- Two of these hold up the rear of a robot's deck, above its base plate.
- Datum: the base plate's upper face, on the post's axis. The deck's underside is 156 mm above it.
- Both plates are 4 mm thick with a 6.6 mm hole on the axis, and are fastened with M6 × 16 button-head screws from outside.
- Room: a removable battery passes 11 mm from the axis on one side; a step in the base plate stands 16 mm away on the other.
- Load: up to about 250 N of compression when a visitor leans on a laden tray.
- Dry indoor use; 2,000 a year.

Strength doesn't size this post. At 16 mm across, 250 N over the 173 mm² left round the thread is 1.4 MPa. The screws and the battery size it: 16 mm leaves 5 mm of metal round an M6 thread and a broad face for the plate to stand on, and its 8 mm radius clears the battery by 3 mm.

It is turned from 6061-T6 bright bar. The lathe faces both ends square and to length, and two posts of equal length keep the deck level. The outside stays as the bar comes.

Each end is tapped M6, 15 mm deep. The screw reaches 16 − 4 = 12 mm in, two diameters, and can't bottom. A 0.4 mm chamfer takes the burr off each rim, so that the face sits flat.

The part in CadQuery (millimetres):

```python
"""Post."""

import math
import cadquery as cq

BODY_FOOT = 190
CHASSIS_T = 4
FLOOR_Z = 30
POST_D = 16
FLOOR_TOP = FLOOR_Z + CHASSIS_T
PITCH = {3: 0.5, 4: 0.7, 5: 0.8, 6: 1.0}


def tan(degrees):
    return math.tan(math.radians(degrees))


def drilled(d, depth):
    """A blind hole that ends in the drill's point."""
    return (
        cq.Workplane("XZ")
        .polyline([(0, 0), (d / 2, 0), (d / 2, depth), (0, depth + d / 2 / tan(59))])
        .close()
        .revolve(360, (0, 0, 0), (0, 1, 0))
    )


def tapped(m, depth):
    """A blind thread, drilled three pitches deeper."""
    return cq.Workplane("XY").circle(m / 2).extrude(depth).union(drilled(m - PITCH[m], depth + 3 * PITCH[m]))


PILLAR_L = BODY_FOOT - FLOOR_TOP
POST_THREAD = 15
LEAD_IN = 0.4
d = POST_D
m = 6
thread = POST_THREAD
long = PILLAR_L

hole = tapped(m, thread)

result = (
    cq.Workplane("XY")
    .circle(d / 2)
    .extrude(long)
    .edges("%CIRCLE")
    .chamfer(LEAD_IN)
    .cut(hole)
    .cut(hole.mirror("XY").translate((0, 0, long)))
)
```
